A robot torso stands on a ring-shaped seat, and this piece carries that seat on four posts over a mobile base's battery. From the middle of the base, the 25 mm posts stand at (±160, ±155) mm, tapped M8. The seat, 180 mm across, is centred at (0, 40), with six M6 screws on a 150 mm circle from 30° and two 6 mm dowels on that circle at 0° and 120°. A 20 mm panel socket goes through at (148, 40). Covers of 3 mm sheet lie on top, held by M4 screws on a 310 mm circle about the seat at ±20°, ±55°, ±125° and ±160°, and slide off along y across the post screws. The load is 1,815 N with a tipping moment of 200 N m. Screws further down must be reached from above from y = ±177 outward. Indoor use, 200 a year.

With the tipping moment toward it, the worst post takes about 1.02 kN, 107 mm outside the seat's edge. Across the corner that the seat leaves free, about 285 mm wide, an 8 mm plate has 3,040 mm³, so it sees some 36 MPa. Aluminium 6061-T6 takes that easily, and 8 mm also gives the M6 screws enough thread without nuts that nobody could reach over the battery.

The outline is 360 x 350 mm with 20 mm corners. Its edge at y = ±175 leaves the screws below open to a key. It is laser-cut, then drilled, tapped and reamed in a jig, because the dowel holes place the torso.

The post holes are countersunk, so the heads are flush and the covers slide over them. The dowel holes are reamed to 5.98 mm and hold the dowels by a press fit. The socket gets a 20.5 mm hole.

CAD program (CadQuery, mm):

```python
"""Top plate, drawn about the middle of the base, with z as the height over the floor."""

import math
import cadquery as cq

SEAT_Y = 40
SEAT_PCD = 150
TORSO_SOCKET_D = 20
DISH_PCD, DISH_ANGLES = 310, (20, 55, 125, 160)  # four screws for each half of the top
TORSO_SOCKET_AT = (148, SEAT_Y)
TOP_PLATE_Z = 340
TOP_PLATE_T = 8
TOP_PLATE = (360, 350)
BEAM_Y = 155
POST_X = 160


def polar(r, angle):
    return r * math.cos(math.radians(angle)), r * math.sin(math.radians(angle))


def circle(pcd, angles, start=0, y=0):
    """Points on a bolt circle: a count evenly spaced from start, or a list of angles."""
    angles = [start + 360 * k / angles for k in range(angles)] if isinstance(angles, int) else angles
    return [(u, v + y) for u, v in (polar(pcd / 2, a) for a in angles)]


POSTS_AT = [(s * POST_X, t * BEAM_Y) for t in (-1, 1) for s in (-1, 1)]
SEAT_SCREWS_AT = circle(SEAT_PCD, 6, 30, y=SEAT_Y)
SEAT_DOWELS_AT = circle(SEAT_PCD, (0, 120), y=SEAT_Y)  # both holes are round here; the seat has a round hole for the first dowel and a slot for the second
DISH_SCREWS_AT = circle(DISH_PCD, [end * a for end in (-1, 1) for a in DISH_ANGLES], y=SEAT_Y)
SOCKET_HOLE_D = TORSO_SOCKET_D + 0.5

plate = (
    cq.Workplane("XY", origin=(0, 0, TOP_PLATE_Z))
    .rect(*TOP_PLATE)
    .extrude(TOP_PLATE_T)
    .edges("|Z")
    .fillet(20)
)

plate = (
    plate.faces(">Z")
    .workplane(origin=(0, 0, 0))
    .pushPoints([TORSO_SOCKET_AT])
    .hole(SOCKET_HOLE_D)
    # post screws
    .pushPoints(POSTS_AT)
    .cskHole(9, 17.92, 90)
    # torso seat screws
    .pushPoints(SEAT_SCREWS_AT)
    .hole(6)
    # torso seat dowels
    .pushPoints(SEAT_DOWELS_AT)
    .hole(5.98)
    # top cover screws
    .pushPoints(DISH_SCREWS_AT)
    .hole(4)
)

result = plate
```
